- One of two pins on which the lid of a bench fume extractor swings through 105°, dry, at each filter change.
- Depths in mm from the outer face of the base's plastic ear, where the pin must end flush and will be seen.
- Outer ear: bore 6 with a lead-in to depth 10, then a shoulder and bore 5 to depth 12. The ear is cored out from 3.9 to 7.9, which leaves two walls round the pin.
- Lid: two walls with bore 5, at 12.5 to 16.7 and 20.9 to 25.1.
- Inner ear: bore 5, at 25.6 to 29.8. Beyond it is free space to depth 60, open from below while the lid is shut.
- Load: 15 N across the pin, when the open lid leans on its stop.
- It must stay put in use, yet come out with pliers for repair.
- Flux vapour and cleaning wipes; 16,000 a year.

Strength hardly matters here. With 15 N midway between the ears, 13.6 mm apart, a 4.8 mm journal sees 15 x 13.6 / 4 / 10.9 = 5 MPa. The bores and the handling set the shape.

The pin is turned from 303 stainless steel, which cuts freely and needs no plating on the end that shows.

The first 10 mm are knurled, to about 6.2 mm over the crests for the 6 mm seat, and grip the outer ear's two walls over about 5 mm in all. The step down to the journal meets the ear's shoulder, so the press stops with the end flush. The journal has 0.2 mm of play in its bores and runs on into the inner ear, so the press seat isn't pried sideways.

At 40 mm long, the tip stands 10.2 mm past the inner ear. Pliers can push it outward by that much, which frees the whole knurl. Chamfers lead the tip and the knurl in.

CAD program (FreeCAD, mm):

```python
"""Hinge pin. Its tip stands a knurl's length past the inner ear, open from below, where pliers press it back out."""

import FreeCAD as App
import Part
from FreeCAD import Vector

PIN_D = 6
PIN_L = 40
KNURL_L = 10
KNURL_D = PIN_D + 0.04  # the knurl is drawn plain; its crests rise to about 6.2
JOURNAL_D = 4.8
PIN_CHAMFER = 0.4

c = PIN_CHAMFER
profile = Part.makePolygon([
    Vector(0, 0, 0),
    Vector(KNURL_D / 2 - c, 0, 0),
    Vector(KNURL_D / 2, 0, c),
    Vector(KNURL_D / 2, 0, KNURL_L - c),
    Vector(KNURL_D / 2 - c / 4, 0, KNURL_L),
    Vector(JOURNAL_D / 2, 0, KNURL_L),
    Vector(JOURNAL_D / 2, 0, PIN_L - 2 * c),
    Vector(JOURNAL_D / 2 - c, 0, PIN_L),
    Vector(0, 0, PIN_L),
    Vector(0, 0, 0),
])
pin = Part.Face(profile).revolve(Vector(0, 0, 0), Vector(0, 0, 1), 360)

result = pin
Part.show(result)
```
